Two of these plates, 20.2 mm apart, form the frame of a robot gripper. Datum: the gripper's centre line and the tool flange's face; sizes are (across, height).

- They stand on a platform at height 10, with M4 screws at (±23.5, 15).
- Link pivots: bushes, 6 mm inside and 8 mm outside, at (±35, 59) and (±20, 74), pressed in from the inside. Each outer one carries up to 130 N, each inner one 85 N.
- Motor, Ø22, on the centre line up to height 33.
- Two cross blocks: Ø3 dowels at (0, 36.8) and (0, 83); M3 screws at (±6.5, 36.8) and (±3.5, 78.5).
- M2.5 threads for covers at (±31.5, 24), (±37, 42), (±36, 82), and for a circuit board, on one side only, at (±21, 26) and (±21, 48).
- The covers' room, at the plates' outer faces, is about 70 mm wide at the foot, 92 at height 58.
- 1,600 a year.

The pivots must line up across both plates, so each plate's holes are machined in one setting, in 6061-T6. It is then black anodised.

Four millimetres of thickness gives the bushes enough length: 130 N on 6 × 4 mm is 5.4 N/mm². It also gives the M2.5 threads nearly nine turns. The bush holes have a 0.4 mm chamfer on the inside, where the bushes go in.

The motor is wider than the gap between the plates and stands 0.9 mm into each. A notch, 27 mm wide and open at the bottom, runs up to height 33.3 and lets it through.

The outline widens from 58 mm at the foot to about 83 mm at the pivots and stays inside the covers. It is symmetrical, and both plates carry the circuit board's threads although only one uses them. One part then serves both sides.

The model, in FreeCAD:

```python
"""Frame plate. x runs across, y up from the tool flange's face; z = 0 is the plate's inside, 10.1 mm from the gripper's centre line."""

import FreeCAD as App
import Part
from FreeCAD import Vector

CLEAR = {2.5: 2.9, 3: 3.4, 4: 4.5, 5: 5.5, 6: 6.6}
BORE_CHAMFER = 0.4
PIN_D = 3


def prism(points, height):
    """A closed outline through points, extruded up; a third number rounds that corner."""
    corners = [Vector(p[0], p[1], 0) for p in points]
    solid = Part.Face(Part.makePolygon(corners + corners[:1])).extrude(Vector(0, 0, height))
    for x, y, radius in (p for p in points if len(p) > 2):
        middle = Vector(x, y, height / 2)
        solid = solid.makeFillet(radius, [e for e in solid.Edges if e.CenterOfMass.distanceToPoint(middle) < 0.001])
    return solid


def lead_in(d, at, size=BORE_CHAMFER):
    """The chamfer on the mouth of a bore that runs up from z = 0."""
    return Part.makeCone(d / 2 + size, d / 2 - 0.1, size + 0.1, Vector(*at, 0))


OUTER_PIVOT = (35, 59)
INNER_PIVOT = (20, 74)
PLATE_THICK = 4
PLATE_SCREW = (23.5, 15)
PLATE_OUTLINE = ((13.5, 10), (29, 10), (35.5, 20, 4), (41.5, 41, 6), (41, 86.5, 4))
MOTOR_BLOCK, BEARING_BLOCK = (12.6, 33, 40, 6.5), (8, 71, 86, 3.5)  # half width, from, to, half spacing of the screws
BLOCK_SCREWS_AT = (36.8, 78.5)
BLOCK_PINS_AT = (36.8, 83)
PIVOT_BUSH = (8, 12, 1)
COVER_SCREWS = ((31.5, 24), (37, 42), (36, 82))
GRIP_BOARD_AT = 37
GRIP_BOARD_SCREWS = (42, 22)


def both(points):
    """An outline's right half and its mirror image."""
    return [*points, *((-p[0], *p[1:]) for p in reversed(points))]


def pairs(points):
    return [(side * y, z) for y, z in points for side in (1, -1)]


def plate_outline():
    window = (PLATE_OUTLINE[0][0], MOTOR_BLOCK[1] + 0.3, 3.2)
    return both([window, *PLATE_OUTLINE])


def block_screws():
    return pairs([(MOTOR_BLOCK[3], BLOCK_SCREWS_AT[0]), (BEARING_BLOCK[3], BLOCK_SCREWS_AT[1])])


def block_pins():
    return [(0, z) for z in BLOCK_PINS_AT]


def grip_board_screws():
    return pairs([(GRIP_BOARD_SCREWS[0] / 2, GRIP_BOARD_AT + way * GRIP_BOARD_SCREWS[1] / 2) for way in (-1, 1)])


plate = prism(plate_outline(), PLATE_THICK)
bushes = pairs([OUTER_PIVOT, INNER_PIVOT])
for d, places in ((PIVOT_BUSH[0], bushes), (PIN_D, block_pins()), (CLEAR[4], pairs([PLATE_SCREW])), (CLEAR[3], block_screws()), (2.5, pairs(COVER_SCREWS) + grip_board_screws())):
    plate = plate.cut([Part.makeCylinder(d / 2, PLATE_THICK + 2, Vector(x, y, -1)) for x, y in places])
plate = plate.cut([lead_in(PIVOT_BUSH[0], at) for at in bushes])

result = plate
Part.show(result)
```
